- Visible housing of a charging dock that stands against a wall. A 350 g robot reverses onto it and must be centred and stopped.
- Datum: floor, centreline, under the robot's tail when it is home; X toward the robot.
- Robot at home: underside at Z 14; wheels' inner faces at Y ±28.9. Its V-shaped bay has its ceiling at Z 16 and its front wall at X 17.3, 8.7 mm half width there, opening 28° a side toward the tail. The walls lean inward 20° going up.
- Two spring contacts at X 12, Y ±4.5: bodies 2.8 mm across up to Z 15.3, plungers above.
- Board inside: top at Z 5.3, fixing holes at (10.8, 14.5) and (2.3, -3.5).
- USB-C socket on it: 8.94 x 3.26 mm, centre X 0.3, mouth at Y 23.1. Plug grip 12.35 x 6.5 mm.
- Steel weight, 5 mm thick, X 20 to 48, top at Z 7.6, with a 7 mm hole at (35.3, 0) for a screw boss.
- Bottom cover: top at Z 2.6, raised screw seats that meet the housing's bosses at Z 3.8. 2 mm screws at (-16.7, 0), (9.3, -17) and (35.3, 0).
- Printed target, 32.4 x 43 mm, upright, top edge at Z 65.6.
- Push: 1.7 N, briefly more. Limit 90 x 55 x 90 mm. 30,000 a year.

A low push is what keeps a light dock standing, so the robot is stopped by a ledge on the foot and not by the upright. The ledge's top is at Z 15.3: 1.3 mm into the bay and 0.7 mm below its ceiling. It has the bay's V shape with 0.3 mm of side play, so its flanks centre the robot before its nose stops it. The pins come up through 3 mm holes in it.

I mould the body in ABS as one open-bottomed shell with 1.8 mm walls, thinned to 1.4 mm behind the target and to about 0.9 mm at the USB flat. The core comes from below, and one slide forms the 0.8 mm recess that frames the target. The foot is 75 mm long, about 49 wide and 10.5 high, so it passes under the robot and between its wheels. The upright rises to 79.6 mm.

Bosses inside take the board and a bottom cover, and two ribs end on the steel weight. A flat, 13 mm wide, on the side lets the USB plug's grip come close enough to seat fully.

CAD program (build123d, mm):

```python
"""Dock body. The brief's X is x + 60.3 here; Y and Z are the same. PAD_X and BAY_X are for the robot 6 mm short of home."""

from functools import cache
from math import cos, radians, sin, tan
from build123d import *

WALL = 1.8
DRAFT = 1
BOSS_DRAFT = 0.6
RIB = 1.1
SMALL_SCREW = 1.6
BOARD_SCREW = 2
PILOT = 0.8
SMALL_BOSS, BOSS = 3.6, 4
BELLY_Z = 14
HALF_WIDTH = 26.6
PAD_X = -42.3
PAD_PITCH = 9
BAY_X = (-37, -52)
BAY_HALF = 8.7
BAY_R = 2.2
BAY_ANGLE = 28
BAY_DRAFT = 20
BOARD_T = 1.2
DOCK_X, DOCK_H, TOWER_HALF, TOWER_R, TOWER_CROWN = -60.3, 79.6, (20.9, 18.6), 11, 1.6
TOWER_ROWS = [(1, 0.7, 0), (5, 1.5, 0.1), (9, 3, 1.5), (11.3, 3.6, 4.4)]  # depth at the top, lean, inset
BEZEL, BEZEL_DEPTH, PANEL_FOOT_Z, TOWER_COVE = 1.6, 0.8, 15.6, 3
FOOT_OUTLINE = [(-22, 0), (-20.8, 11), (-17.5, 18.2), (-12.5, 22.2), (-3, 24.2), (12, 24.2), (24, 22.6), (38, 18.4), (47.5, 12), (53, 0)]  # from the dock's face
DOCK_FOOT_Z = (0.6, 10.5)
DOCK_EDGE = 1
SOLE_Z = 1
SOLE_T = 1.6
DOCKING = 6  # how far the robot reverses from where it stands, until the ledge is home in its bay and its pads are on the contacts
DOCK_LEDGE_Z, DOCK_LEDGE_BACK, DOCK_LEDGE_DRAFT, DOCK_LEDGE_PLAY = 15.3, -54, 10, 0.3  # it stands 1.3 into the bay
DOCK_BOARD_Z, DOCK_BOARD_Y = 4.1, 21.6
USB_X = -60
USB_FLAT = 13
USB_FLAT_Y = 23.5
DOCK_BOARD_SCREWS = [(-49.5, 14.5), (-58, -3.5)]
SOLE_SCREWS, SOLE_CUP_Z = [(-77, 0), (-51, -17), (-25, 0)], 3.8
BALLAST_X = (-40, -24, -12.5)
BALLAST_T = 5
POGO_D = 2.8
UP = (Align.CENTER, Align.CENTER, Align.MIN)
FAR = 120
PADS = [(PAD_X, side * PAD_PITCH / 2) for side in (-1, 1)]
CONTACTS = [(x - DOCKING, y) for x, y in PADS]


def slope(angle):
    return tan(radians(angle))


def both(half):
    """An outline from its half on one side of the first axis."""
    return [*half, *((u, -v) for u, v in reversed(half) if v)]


def along(y):
    """The plane at y, drawn in x and z; it faces -Y."""
    return Plane.XZ.offset(-y)


def posts(spots, root, tip, d, draft=BOSS_DRAFT):
    """Round bosses, or the pins that core holes: d across at the tip, drafted toward the root."""
    radii = d / 2 + abs(tip - root) * slope(draft), d / 2
    with BuildPart() as part:
        with Locations(*((x, y, min(root, tip)) for x, y in spots)):
            if draft:
                Cone(*(radii if tip > root else radii[::-1]), abs(tip - root), align=UP)
            else:
                Cylinder(d / 2, abs(tip - root), align=UP)
    return part.part


def pilots(spots, mouth, floor, screw):
    """Drafted holes with a lead-in, for thread-forming screws; they have their size at half their depth."""
    way = 1 if floor > mouth else -1
    with BuildPart() as part:
        add(posts(spots, mouth, floor, screw * PILOT - abs(floor - mouth) * slope(DRAFT), DRAFT))
        add(posts(spots, mouth - way * 0.05, mouth + way * 0.25, screw * PILOT, 35))
    return part.part


def pad(x, y, root, tip, r=0, draft=DRAFT):
    """A rib, pad or pocket that spans x and y at its tip, drafted toward its root."""
    with BuildPart() as part:
        for z, more in ((root, abs(tip - root) * slope(draft)), (tip, 0)):
            with BuildSketch(Plane((sum(x) / 2, sum(y) / 2, z))):
                size = abs(x[1] - x[0]) + 2 * more, abs(y[1] - y[0]) + 2 * more
                RectangleRounded(*size, r + more) if r else Rectangle(*size)
        loft(ruled=True)
    return part.part


def about(middle, size):
    return middle - size / 2, middle + size / 2


def vee(z, front, half, rear, more):
    """The outline that the bay and the dock's ledge share, grown all round by more."""
    def edge(x):
        return x, half + (front - x) * slope(BAY_ANGLE) + more / cos(radians(BAY_ANGLE))

    with BuildSketch(Plane.XY.offset(z)) as plan:
        Polygon(*both([edge(front + more), edge(rear - more)]), align=None)
        fillet(plan.vertices(), BAY_R + more)
    return plan.sketch


def bay_growth(z):
    return (BELLY_Z - z) * slope(BAY_DRAFT)


def tower_plane(depth, lean):
    return Plane((DOCK_X - depth, 0, DOCK_H), x_dir=(0, 1, 0), z_dir=(cos(radians(lean)), 0, sin(radians(lean)) * (1 if depth < 3 else -1)))


def tower_outline(plane, inset, bottom):
    top = -TOWER_CROWN - inset
    with BuildSketch(plane) as outline:
        wide, narrow, low = TOWER_HALF[0] - inset - bottom * (TOWER_HALF[0] - TOWER_HALF[1]) / DOCK_H, TOWER_HALF[1] - inset, bottom - DOCK_H
        with BuildLine():
            Polyline((-narrow, top), (-wide, low), (wide, low), (narrow, top))
            ThreePointArc((narrow, top), (0, -inset), (-narrow, top))
        make_face()
        fillet(outline.vertices().group_by(Axis.Y)[-1], TOWER_R - inset)
    return outline.sketch


@cache
def tower(inset=0):
    with BuildPart() as body:
        shift = (inset + BEZEL_DEPTH * 0.5 * bool(inset), inset * 0.3, -inset * 0.5, -inset)
        loft([tower_outline(tower_plane(depth, lean).offset(-move), less + inset * (1 - less / 8), 5 - inset) for (depth, lean, less), move in zip(TOWER_ROWS, shift)])
    return body.part


DOCK_FACE = tower_plane(*TOWER_ROWS[0][:2])


def bezel_recess():
    with BuildPart() as part:
        loft([tower_outline(DOCK_FACE.offset(-depth), BEZEL + depth, PANEL_FOOT_Z + depth) for depth in (BEZEL_DEPTH, -0.5)], ruled=True)
    return part.part


def foot_outline(z, inset):
    (back, _), (nose, _) = FOOT_OUTLINE[0], FOOT_OUTLINE[-1]
    middle, half = (back + nose) / 2, max(y for _, y in FOOT_OUTLINE)
    with BuildSketch(Plane.XY.offset(z)) as outline:
        with BuildLine():
            Spline(*((DOCK_X + middle + (x - middle) * (1 - inset / (nose - middle)), y * (1 - inset / half)) for x, y in both(FOOT_OUTLINE)), periodic=True)
        make_face()
    return outline.sketch


@cache
def dock_foot(inset=0):
    low, top = DOCK_FOOT_Z[0] - bool(inset), DOCK_FOOT_Z[1] - inset
    with BuildPart() as body:
        rows = [(low, 0), (top - DOCK_EDGE, 0.35), (top - 0.3, 0.7), (top, 0.4 + DOCK_EDGE)]
        loft([foot_outline(z, inset + less) for z, less in rows], ruled=True)
    return body.part


def dock_ledge(inset=0):
    """It enters the robot's bay: its flanks centre the robot, and its nose stops it, low enough not to tip the dock."""
    less = bay_growth(DOCK_LEDGE_Z)
    front, half = BAY_X[0] + less - DOCKING, BAY_HALF + less * slope(45 - BAY_ANGLE / 2) - DOCK_LEDGE_PLAY
    with BuildPart() as body:
        heights = (DOCK_FOOT_Z[1] - 0.5 - inset * 1.2, DOCK_LEDGE_Z - inset)
        loft([vee(z, front, half, DOCK_LEDGE_BACK, (DOCK_LEDGE_Z - z) * slope(DOCK_LEDGE_DRAFT) - inset) for z in heights], ruled=True)
    return body.part


def tower_cove():
    """The blend from the foot into the upright's face."""
    z, r = DOCK_FOOT_Z[1], TOWER_COVE
    x = DOCK_X - TOWER_ROWS[0][0] + (DOCK_H - z - r) * slope(TOWER_ROWS[0][1]) - 0.03
    half = TOWER_HALF[0] - z * (TOWER_HALF[0] - TOWER_HALF[1]) / DOCK_H - 0.2
    with BuildPart() as cove:
        add(pad((x - 0.5, x + r - 0.3), about(0, 2 * half), z - 0.5, z + r - 0.3))
        with Locations((x + r, 0, z + r - 0.03)):
            Cylinder(r, FAR, rotation=(90, 0, 0), mode=Mode.SUBTRACT)
    return cove.part


@cache
def dock_hollow(inset=WALL):
    with BuildPart() as room:
        add([dock_foot(inset), tower(inset), dock_ledge(inset)])
    return room.part


def usb_notch(more=0, top=DOCK_BOARD_Z + BOARD_T + 3.45):
    """For a USB-C socket, whose shell is 8.94 x 3.26."""
    with BuildPart() as part:
        with BuildSketch(along(DOCK_BOARD_Y - 1)) as notch:
            Polygon(*((USB_X + u, z) for u, z in ((-4.9 - more, -1), (4.9 + more, -1), (4.7 + more, top), (-4.7 - more, top))), align=None)
            fillet(notch.vertices().group_by(Axis.Y)[-1], 1.2)
        extrude(amount=-5)
    return part.part


def usb_flat():
    """Room for the grip of a USB-C plug, 12.35 x 6.5, which stops 0.45 from the socket's mouth."""
    return pad(about(USB_X, USB_FLAT), (USB_FLAT_Y, HALF_WIDTH), DOCK_FOOT_Z[1] + 1, 0)


@cache
def make_dock_body():
    ceiling = DOCK_FOOT_Z[1] - 0.5
    with BuildPart() as room:
        add(dock_hollow())
        add(posts(SOLE_SCREWS, ceiling, SOLE_CUP_Z, BOSS), mode=Mode.SUBTRACT)
        add(posts(DOCK_BOARD_SCREWS, ceiling, DOCK_BOARD_Z + BOARD_T, SMALL_BOSS), mode=Mode.SUBTRACT)
        for y in (-7, 7):
            add(pad((BALLAST_X[0] + 2, BALLAST_X[-1] - 4), about(y, RIB), ceiling, SOLE_Z + SOLE_T + BALLAST_T), mode=Mode.SUBTRACT)
    with BuildPart() as body:
        add([dock_foot(), tower(), dock_ledge(), tower_cove()])
        for cut in (room.part, bezel_recess(), usb_notch(), usb_flat(), posts(CONTACTS, ceiling - 1, DOCK_LEDGE_Z + 1, POGO_D + 0.2, 0),
                    pilots(SOLE_SCREWS, SOLE_CUP_Z, ceiling - 0.5, BOARD_SCREW), pilots(DOCK_BOARD_SCREWS, DOCK_BOARD_Z + BOARD_T, ceiling - 0.4, SMALL_SCREW)):
            add(cut, mode=Mode.SUBTRACT)
    return body.part


result = make_dock_body()
```
